- Sets the height of one float under a buoy's arm, by hand, over ±30 mm in steps of 10.
- It slides in a plastic bush with a 14 mm bore, which reaches from 11 mm below to 18 mm above the datum (the middle of the stem's sliding shaft, in its middle setting).
- An M5 screw with a 90° cone point locks it from the side, at datum height.
- On top goes a cap with an M8 stud 12 mm long. The cap's Ø16 knob starts 7 mm above the stem's end and is the lower stop.
- Below, an M10 rod enters by 12 mm and carries the float. The float's centre can be 149 mm below the stem's end.
- The stem must not pull up through the bush.
- Loads: 70 N sideways at the float's centre, 30 N upward.
- Lake water. 120 a year.

Seven 90° grooves, 10 mm apart, give the steps. The screw's cone draws each groove to its middle, so the height repeats without measuring. All features are round, so the stem is turned, from 6061, and anodised against lake water.

The shaft is Ø13.7, which leaves 0.3 mm in the bush. Its top is 41 mm above the middle: with the cap's 7 mm neck, the knob meets the bush after 30 mm. At the lower end a Ø16 foot can't enter the bore and stops the stem after 37 mm, past the last groove.

The foot is 19 mm long and takes an M10 thread 14.5 mm deep. The top has an M8 thread 14 mm deep.

The weakest section is the groove at the bush's lower end, Ø11.5 at its root. With the stem right down, the knock gives 70 × 236 / 149 = 111 MPa there, before the notch effect, against a yield of about 270.

The part in CadQuery (millimetres):

```python
"""Stem."""

import math
import cadquery as cq

LEAD_IN = 0.5
PITCH = {2.5: 0.45, 3: 0.5, 4: 0.7, 5: 0.8, 6: 1, 8: 1.25, 10: 1.5}
POINT = math.tan(math.radians(31))  # height of a drill's point for each millimetre of radius
STEM_D, STEM_HALF, STEM_NECK_D, STEM_NECK_L, STEM_NECK_R = 14, 41, 11, 7, 1
KNOB_D = 16
STEM_FOOT_L = 19
NOTCHES, NOTCH_PITCH, NOTCH_ROOT_D, NOTCH_ROOT_W = 7, 10, 11.5, 0.9  # 90 degree grooves, which the wing screw's point draws to their middle
ROD_M = 10
ROD_TAP = 14.5
STUD_M = 8
STUD_L = 12
STEM_FOOT_Z = -STEM_HALF - STEM_NECK_L - STEM_FOOT_L
UP, DOWN = 1, -1


def tap(z, along, m, depth):
    """A blind thread, with its core hole two pitches deeper."""
    core = (m - PITCH[m]) / 2
    floor = depth + 2 * PITCH[m]
    profile = [(0, 0), (m / 2, 0), (m / 2, depth), (core, depth), (core, floor), (0, floor + core * POINT)]
    return (
        cq.Workplane("XZ")
        .polyline([(r, z + along * h) for r, h in profile])
        .close()
        .revolve(360, (0, 0, 0), (0, 1, 0))
    )


STEM_SHAFT = STEM_D - 0.3  # runs freely when the acetal bush has been pressed in and is wet
NOTCH_Z = [(k - NOTCHES // 2) * NOTCH_PITCH for k in range(NOTCHES)]

rim = (KNOB_D - STEM_SHAFT) / 2
stem = (
    cq.Workplane("XY", origin=(0, 0, STEM_FOOT_Z))
    .circle(KNOB_D / 2)
    .extrude(STEM_FOOT_L)
    .faces("<Z").edges().chamfer(LEAD_IN)
    .faces(">Z").edges().fillet(rim)
    .faces(">Z").workplane()
    .circle(STEM_NECK_D / 2)
    .extrude(STEM_NECK_L)
    .faces(">Z").workplane()
    .circle(STEM_SHAFT / 2)
    .extrude(2 * STEM_HALF)
    .edges("%CIRCLE").filter(lambda e: abs(e.radius() - STEM_NECK_D / 2) < 1e-4).fillet(STEM_NECK_R)
    .faces(">Z").edges().fillet(rim)
)

root, flank = NOTCH_ROOT_D / 2, (STEM_D - NOTCH_ROOT_D) / 2
notch = (
    cq.Workplane("XZ")
    .polyline([
        (root, NOTCH_ROOT_W / 2),
        (root, -NOTCH_ROOT_W / 2),
        (root + flank, -NOTCH_ROOT_W / 2 - flank),
        (root + flank, NOTCH_ROOT_W / 2 + flank),
    ])
    .close()
    .revolve(360, (0, 0, 0), (0, 1, 0))
)
for z in NOTCH_Z:
    stem = stem.cut(notch.translate((0, 0, z)))

stem = stem.cut(tap(STEM_HALF, DOWN, STUD_M, STUD_L + 2))
stem = stem.cut(tap(STEM_FOOT_Z, UP, ROD_M, ROD_TAP))

result = stem
```
